- Holds one end of a 20 mm round cloth guide bar against a flat arm, 5 mm thick and 25 mm wide, with the bar's axis on the middle of its width.
- Datum: the arm's face, with the bar's axis square to it. One M6 x 16 screw comes through the arm on that axis.
- The bar's end stands 14.5 mm from the arm's face when centred. It is pushed in by hand and must not need a fixing of its own.
- The bar must stay captive when it bends: a leaning operator puts 140 N across the socket's mouth and tilts the socket with about 25 N m in all.
- Cloth passes close by, so no sharp edges.
- Quantity: 600 a year.

Everything here is round and on one axis, so the socket is turned from 30 mm free-cutting bar and parted off.

The bore is 20.5 mm, half a millimetre over the bar, so that the bar slips in by hand and can tilt a little as it bends. It is 36 mm deep, nearly two bar diameters, which keeps the end captive. The wall of almost 5 mm takes the side load easily.

The floor is 14 mm thick and threaded M6 right through. The screw leaves 11 mm beyond the arm, all of it in thread, and stops short of the bar. The arm is narrower than the socket, so the 25 N m tips the socket about the arm's edge, 12.5 mm from the screw. That pulls with 2.0 kN, which an M6 takes.

The mouth is chamfered inside to lead the bar in, and outside to let cloth slide past.

The model, in FreeCAD:

```python
"""Guide socket."""

import FreeCAD as App
import Part
from FreeCAD import Vector

LEAD = 0.5
SOCKET_D, SOCKET_L, SOCKET_FLOOR = 30, 50, 14


def turned(*profile):
    """Revolves a half section of (diameter, z) about z."""
    points = [Vector(d / 2, 0, z) for d, z in profile]
    half = Part.Face(Part.makePolygon(points + points[:1]))
    return half.revolve(Vector(0, 0, 0), Vector(0, 0, 1), 360)


bore = 20.5
result = turned((6, 0), (SOCKET_D - 1, 0), (SOCKET_D, 0.5), (SOCKET_D, SOCKET_L - 2), (SOCKET_D - 4, SOCKET_L), (bore + 1, SOCKET_L), (bore, SOCKET_L - LEAD), (bore, SOCKET_FLOOR), (6, SOCKET_FLOOR))

Part.show(result)
```
